Cooled diesel exhaust, already past its flame arrester and at only a few kilopascals, enters a particulate element of 280 mm diameter that lies across a loader's engine bay and needs a gas-tight housing round it. The housing bridges the 658 mm between a main plate and the bay's outer wall; measured from the element's axis, the main plate has an 80 mm gas outlet 210 mm above and a 24 mm condensate drain 174 mm below, both of which must open inside the housing. A shelf lies 308 mm above the axis, a floor 255 mm below and a tank 280 mm behind; a stop button's well of 170 mm diameter reaches 70 mm in from the outer wall, its axis 345 mm behind the element's and 63 mm above it; 40 housings a year.

From the bottom of the drain to the top of the outlet is 186 + 250 = 436 mm, and both have to open inside. A round tube of 480 mm outside and 10 mm wall has a 460 mm bore, which takes them in when its axis lies 43 mm above the element's.

That offset is useful. The gas leaves above the element, the condensate gathers below it, and the drain's lower edge is only 1 mm above the bottom of the bore. The smallest gap round the element is 230 − 43 − 140 = 47 mm.

The tube is S355. Its 480 mm lies between the standard sizes of 457 and 508 mm, so it is rolled from 10 mm plate, cut square to π × 470 = 1477 mm by 658 mm, and its seam is butt-welded gas-tight. Both ends meet flat walls and take a plain fillet weld. The shelf leaves only 308 − 43 − 240 = 25 mm over the tube and the floor 255 + 43 − 240 = 58 mm under it, too little for a torch. So does the stop button's well at the outer wall: it lies 63 − 43 = 20 mm above the tube's axis, which leaves √(345² + 20²) − 240 − 85 = 21 mm between them. The outer end must therefore be welded first, to the loose wall, all round inside the bore. The wall then goes on with the tube, and the other end is welded all round on the outside, where the fillet can't cover the drain, before shelf and floor go in. It needs no holes of its own, because every connection goes through the walls. Pressure is negligible for this wall. The outside is painted with the frame.

The part in CadQuery (millimetres):

```python
"""Filter shell, drawn about its own axis, which lies 43 above the element's; z runs from the main plate to the outer wall."""

import cadquery as cq

TYRE_FACE = 1200
FRAME_T = 30
REAR_IN = 500
REAR_OUT = REAR_IN + FRAME_T
SKIN_T = 12
BAY_IN = TYRE_FACE - SKIN_T
SHELL_D = 480


def pipe(d, wall, length):
    return cq.Workplane("XY").circle(d / 2).circle(d / 2 - wall).extrude(length)


tube = pipe(SHELL_D, 10, BAY_IN - REAR_OUT)

result = tube
```
